We need the fixed body of the main on-off switch for a battery garden robot. It sits in the underside of a sealed plastic tub, where wet grass and a hose reach it, and it must keep water out to IP67.

The tub's floor is 3 mm thick with a round 23 mm hole. Take the floor's outer face as datum. Inside there is 60 mm of free depth, and outside nothing may stand more than 6 mm proud. A ball-shaped rocker of 9.6 mm radius tilts 20° about the centre of the hole, in the plane of the datum. Two leads connect inside with 6.3 mm push-on receptacles. The circuit is 18 V behind a 15 A fuse. The body goes in from outside by hand. 10,000 a year.

A 15 A fuse calls for a 16 A switch. I buy a sealed catalogue type, because at 10,000 a year a contact system and seal of our own would not pay. Its body is moulded in PA6, which is tough enough for a thread on a thin neck.

The neck reaches 17 mm inward. Its first millimetre is plain and 22.8 mm across, so it slips into the 23 mm hole and keeps the flange centred. The rest has a thread M22 × 1 for a flat nut behind the 3 mm floor, which goes on from inside before the leads. The thread starts inside the hole, so that the nut meets the floor before the thread ends. At that start its root leaves 0.6 mm of wall round the rocker's hollow. A nut tightened to 1.5 N·m pulls there with about 340 N on 40 mm², or 8.5 N/mm², which PA6 bears easily.

Snap hooks would save the nut, but not on this closed neck. To catch by 0.5 mm a side they would have to give as much on their way through the hole, and after 0.2 mm the neck meets the rocker, so a thumb could not push the body home.

A spherical hollow of 9.8 mm radius leaves the rocker 0.2 mm all round. Two flat terminals, 6.3 × 0.8 mm and 7 mm apart, stand 8 mm out of the back for the receptacles.

A 30 mm flange, 2.2 mm thick with a rounded rim, covers the edge of the hole. A bare flange would miss IP67, because water would run through the 0.1 mm gap round the neck into the tub. So a 24 × 1.5 mm O-ring lies in a groove 2 mm wide and 1.1 mm deep in the flange's underside. The nut draws the flange onto the floor and squeezes the ring by 0.4 mm, or 27%. The groove's inner wall is 24 mm across, so it backs the ring when water presses from outside.

CAD program (build123d, mm):

```python
"""Power switch: its fixed body. z = 0 is the outer face of the tub's floor, and z points out of the tub, which is down in the robot."""

import math
from build123d import *

WALL = 3.0
SWITCH_HOLE = 23
THREAD_D, THREAD_TOP = 22, 2 - WALL  # M22 x 1; it starts inside the hole, so that the nut meets the floor before the thread ends
SEAL_D, SEAL_GROOVE = 24, (2, 1.1)  # O-ring 24 x 1.5 under the flange; width and depth of its groove


def outline(corners, z=0, grow=0):
    """A closed wire through corners (x, y) or (x, y, radius), counter-clockwise, moved outward by grow; z is a height, or a slope's height at y."""
    flat, runs, high = [Vector(c[0], c[1]) for c in corners], [], lambda p: Vector(p.X, p.Y, z(p.Y) if callable(z) else z)
    for k, here in enumerate(flat):
        come, go = (here - flat[k - 1]).normalized(), (flat[(k + 1) % len(flat)] - here).normalized()
        turn = math.atan2(come.cross(go).Z, come.dot(go))
        out = Vector(come.Y + go.Y, -come.X - go.X).normalized()
        tip = here + out * (grow / math.cos(turn / 2))
        r = max(corners[k][2] + math.copysign(1, turn) * grow, 0.3) if len(corners[k]) > 2 and corners[k][2] else 0
        leg = r * abs(math.tan(turn / 2))
        runs.append((tip - come * leg, tip - out * math.copysign(r / math.cos(turn / 2) - r, turn), tip + go * leg) if r else (tip,))
    edges, runs = [], [[high(p) for p in run] for run in runs]
    for run, after in zip(runs, runs[1:] + runs[:1]):
        edges += [Edge.make_three_point_arc(*run)] if len(run) > 1 else []
        edges.append(Edge.make_line(run[-1], after[0]))
    return Wire(edges)


def brick(x0, x1, y0, y1, z0, z1):
    return Solid.make_box(abs(x1 - x0), abs(y1 - y0), abs(z1 - z0), Plane((min(x0, x1), min(y0, y1), min(z0, z1))))


def turned(profile, at=(0, 0)):
    """A body of revolution about z from (radius, z) or (radius, z, corner radius)."""
    return Pos(*at) * Solid.revolve(Face(Plane.XZ * outline(profile)), 360, Axis.Z)


def join(*bodies):
    """Adds the bodies to the piece that is being built."""
    add(list(bodies), clean=False)


r, thread_r, seal_r, (wide, deep) = SWITCH_HOLE / 2 - 0.1, THREAD_D / 2, SEAL_D / 2, SEAL_GROOVE
groove = [(seal_r, 0), (seal_r, deep), (seal_r + wide, deep), (seal_r + wide, 0)]  # its inner wall backs the ring against water from outside
with BuildPart() as body:
    add(turned([(0, -17), (thread_r, -17), (thread_r, THREAD_TOP), (r, THREAD_TOP), (r, 0), *groove, (15, 0), (15, 2.2, 1), (0, 2.2)]))
    Sphere(9.8, mode=Mode.SUBTRACT)
    join(*[brick(-3.15, 3.15, y - 0.4, y + 0.4, -25, -16.5) for y in (-3.5, 3.5)])

result = body.part
```
